This post carries one end of a small portal's top bar and one end of an adjustable shelf. Heights count from its foot, which stands on a base plate and is pulled down by an M8 screw on the post's axis; a 4 mm dowel, 11.6 mm off the axis both ways, keeps it from turning. The bar lies on top at 235 mm, also held by an axial M8 screw. On the inner face a corner bracket is fixed with an M5 screw at 20 mm. The shelf's bracket clamps there with two M5 screws 25 mm apart, their middle at 148.8 mm, and must slide 1.5 mm down and 2.5 mm up between firm stops. A 24 N sideways push at 256 mm is the worst load. Four posts a year are wanted, cheaply.

Sliding adjustment on one face suggests slotted profile, which comes with the slot, a core to tap and corner holes for the dowel. I use the 30 x 30 mm size with slot 8 in 6063, anodised black, and saw it to 235 mm. Milling a solid post would cost more and add weight.

If one post takes the whole push, 24 x 256 N mm over a section modulus of about 1,900 mm³ is 3.2 MPa.

Both ends of the core are tapped M8, 23 mm deep. The 4.2 mm corner hole slips over the dowel.

The shelf bracket clamps to a 40 mm double nut in the slot. Its stops are M4 cap screws with 7 mm heads, in threads tapped across the core at 123.8 and 174.8 mm. Between the heads the nut has 51 - 7 - 40 = 4 mm of travel, which is the 1.5 mm down and 2.5 mm up.

The model, in build123d:

```python
"""Upright."""

from build123d import *

TAP_DRILL = {3: 2.5, 4: 3.3, 5: 4.2, 8: 6.8}
CAP_HEAD = {2.5: (4.5, 2), 3: (5.5, 2.5), 4: (7, 3), 5: (8.5, 4), 6: (10, 5)}  # ISO 4762: head, key
BASE_Z = 8  # the base plate's underside; in these heights the post's foot is at BASE_TOP
BASE_T = 10
BASE_TOP = BASE_Z + BASE_T
HEIGHT = 250
BAR_T = 5
PROFILE, PROFILE_R = 30, 2
SLOT, SLOT_LIP, SLOT_ROOM, SLOT_WALL, SLOT_DEPTH = 8.2, 2.1, 16.5, 5.2, 9  # the inside of the slot
CORNER_HOLE, CORNER_PITCH = 4.2, 23.2
END_THREAD = 23
UPRIGHT_L = HEIGHT - BASE_T - BAR_T
DOUBLE_NUT_L = 40
SHELF_Z = BASE_Z + 188
REBATE_DEPTH = 0.8
BRACKET_Z = SHELF_Z + REBATE_DEPTH
BRACKET_HOLE_Z = 30
CLAMP_Z = BRACKET_Z - BRACKET_HOLE_Z
TRIM = (-1.5, 2.5)
STOP_ZS = [CLAMP_Z + end + way * (DOUBLE_NUT_L + CAP_HEAD[4][0]) / 2 for end, way in zip(TRIM, (-1, 1))]
CORE = PROFILE - 2 * SLOT_DEPTH
HANG = (Align.CENTER, Align.CENTER, Align.MAX)


def grid(pitch):
    """The four places of a centred rectangular hole pattern."""
    return [(i * pitch[0] / 2, j * pitch[1] / 2) for i in (1, -1) for j in (-1, 1)]


def sink(d, depth):
    """A flat-bottomed hole at the current locations."""
    Cylinder(d / 2, depth, align=HANG, mode=Mode.SUBTRACT)


def face_at(origin, normal):
    return Plane(origin, z_dir=normal).location


def slot_outline():
    """One T-slot of the profile, in the face that looks along +y."""
    face = PROFILE / 2
    half = [(SLOT / 2, face), (SLOT / 2, face - SLOT_LIP), (SLOT_ROOM / 2, face - SLOT_LIP), (SLOT_ROOM / 2, face - SLOT_WALL),
            (SLOT_ROOM / 2 - (SLOT_DEPTH - SLOT_WALL), face - SLOT_DEPTH)]
    return [(-x, y) for x, y in half] + half[::-1]


with BuildPart() as upright:
    with BuildSketch():
        RectangleRounded(PROFILE, PROFILE, PROFILE_R)
        with PolarLocations(0, 4):
            Polygon(*slot_outline(), align=None, mode=Mode.SUBTRACT)
        with Locations(*grid((CORNER_PITCH, CORNER_PITCH))):
            Circle(CORNER_HOLE / 2, mode=Mode.SUBTRACT)
        Circle(TAP_DRILL[8] / 2, mode=Mode.SUBTRACT)
    extrude(amount=UPRIGHT_L)
    with Locations((0, 0, UPRIGHT_L), face_at((0, 0, 0), (0, 0, -1))):
        sink(8, END_THREAD)
    with Locations(*[face_at((-CORE / 2, 0, z - BASE_TOP), (-1, 0, 0)) for z in STOP_ZS]):
        sink(4, CORE)  # M4 for the stop screws

result = upright.part
```
